A 1,345 kg robot is moved by forklift. Each tine enters a pocket at the side of the robot's column, and lifts there.
- Tine: 120 mm wide, 50 thick. Each pocket must lift 8 kN, a fifth more than half the robot's weight.
- The pocket is joined for good to an upright steel plate, 400 mm long, 164 high and 12 thick, which is screwed to the column.
- On one side of the robot two of the plate's M16 cap screws lie behind the pocket, on its centreline, 65 and 150 mm from the middle toward the same end. Their heads are 24 mm across and stand 16 mm off the plate.
- One design must serve both sides.
- Indoors; it must not rust, inside or out.
- Two per robot, 1,600 a year.

Rectangular steel section already has the right form, so the pocket is sawn from 160 × 100 × 6 mm S355, 400 mm long, and welded to the plate. Inside it measures 148 × 88 mm.

Two 27 mm holes in the wall against the plate let the M16 heads through. The heads stand 10 mm into the pocket, and 138 mm remain for a 120 mm tine. The other side of the robot leaves these holes unused, which is cheaper than a second version.

The tine lifts against the top wall, which has two slots of 180 × 22 mm. Even if only the 204 mm of length free of slots and holes carried 8 kN, as a strip resting on both side walls and loaded over the tine's width, it would bend with 176 N m. But the outer side wall hangs on the plate only through the top and bottom walls. With the tine hard against it, 8 kN × 88 mm = 704 N m comes on the four ends of these two walls, about 176 N m on each. Even added in full, that makes 352 N m / 1,224 mm³ = 288 MPa, still under 355.

Near each end an 8 mm hole through top and bottom serves to hang and drain the pocket when it is zinc plated with its plate.

The part in OpenSCAD (millimetres):

```openscad
// Fork pocket. The origin is its middle; z runs along it, +y is up, and the wall at +x lies against the plate.

$fn = 96;
eps = 0.5;

POCKET_L = 400;
POCKET_W = 160;
POCKET_H = 100;
POCKET_T = 6;
POCKET_BOLTS = [-150, -65, 65];

POCKET_SLOTS = [-25, 25];
POCKET_SLOT_W = 22;
POCKET_SLOT_L = 180;

module oblong(w, h, radius) {
    offset(r = radius)
        square([w - 2 * radius, h - 2 * radius], center = true);
}

module box_tube(w, h, wall, length) {
    difference() {
        linear_extrude(length, center = true)
            oblong(w, h, 2 * wall);
        linear_extrude(length + 2 * eps, center = true)
            oblong(w - 2 * wall, h - 2 * wall, wall);
    }
}

module slot(length, width) {
    hull()
        for (s = [-1, 1])
            translate([0, s * (length - width) / 2])
                circle(d = width);
}

difference() {
    box_tube(POCKET_W, POCKET_H, POCKET_T, POCKET_L);

    // slots in the upper wall
    rotate([-90, 0, 0])
        linear_extrude(POCKET_H)
            for (x = POCKET_SLOTS)
                translate([x, 0])
                    slot(POCKET_SLOT_L, POCKET_SLOT_W);

    // room for screw heads
    for (i = [0, 1])
        translate([POCKET_W / 2 - POCKET_T - 1, 0, POCKET_BOLTS[i]])
            rotate([0, 90, 0])
                cylinder(d = 27, h = POCKET_T + 1 + eps);

    // hanging holes, for plating
    for (s = [-1, 1])
        translate([0, 0, s * (POCKET_L / 2 - 20)])
            rotate([90, 0, 0])
                cylinder(d = 8, h = POCKET_H + 2 * eps, center = true);
}
```
